- Needed: 600 a year, for the left and right arms of a serving robot.
- Joins a welded arm to the robot's shoulder. The arm must come off for repair with screws turned from behind.
- Datum: the robot's middle plane.
- Shoulder: a steel tube, 34 mm square inside with a 3 mm wall, open at 95 mm. Its rear wall has 6.6 mm holes at 36, 55 and 74 mm. The space inside 20 mm belongs to the other arm.
- Arm: a 25 mm square steel tube, welded on. Its near face is 210 mm out at this height and leans 3.5 degrees toward the robot at the top.
- Between them is a shell with a 38 mm hole, which also passes a 3 mm lead.
- Worst load, a guest leaning on the tray: 88 N m of twist about this part's length, and 180 N down at 237 mm.

Twist governs. A solid 20 mm square bar of S235 sees 88,000 / (0.208 x 20³) = 53 MPa of shear where it leaves the shoulder, clear of the threads. It also gives deep threads, welds readily and leaves room for the lead in the 38 mm hole.

The bar lies flat against the shoulder's rear wall, held by three M6 screws. Under twist it levers on its edge, 10 mm from the screws: 88 / 0.010 = 8.8 kN, or 2.9 kN a screw, which a tightened M6 of class 8.8 holds.

It is sawn to 184 mm, starting 26 mm from the middle plane. The outer end is cut at 3.5 degrees to meet the leaning arm without a gap. The threads lie 10, 29 and 48 mm from the inner end and go right through, so the same piece turned over fits the other arm.

The model, in OpenSCAD:

```openscad
// Arm stub. Z = 0 is its inner end, 26 mm from the robot's middle plane; Z runs out to the arm and X points down.

$fn = 96;

ELBOW_Y = 243;
ELBOW_Z = 914;
ARM_LEAN = 3.5;
SHOULDER_Z = 1245;
STUB = 20;
STUB_SCREWS = [36, 55, 74];
STUB_START = 26;
ARM_TUBE = 25;
STUB_END = ELBOW_Y - (SHOULDER_Z - ELBOW_Z) * tan(ARM_LEAN) - ARM_TUBE / 2 / cos(ARM_LEAN);

length = STUB_END - STUB_START;
rise = STUB / 2 * tan(ARM_LEAN);
eps = 0.01;

module stub() {
    difference() {
        rotate([90, 0, 0])
            linear_extrude(height = STUB, center = true)
                polygon([
                    [-STUB / 2, 0],
                    [STUB / 2, 0],
                    [STUB / 2, length + rise],
                    [-STUB / 2, length - rise]
                ]);
        for (y = STUB_SCREWS)
            translate([0, 0, y - STUB_START])
                rotate([90, 0, 0])
                    cylinder(r = 3, h = STUB + 2 * eps, center = true);
    }
}

stub();
```
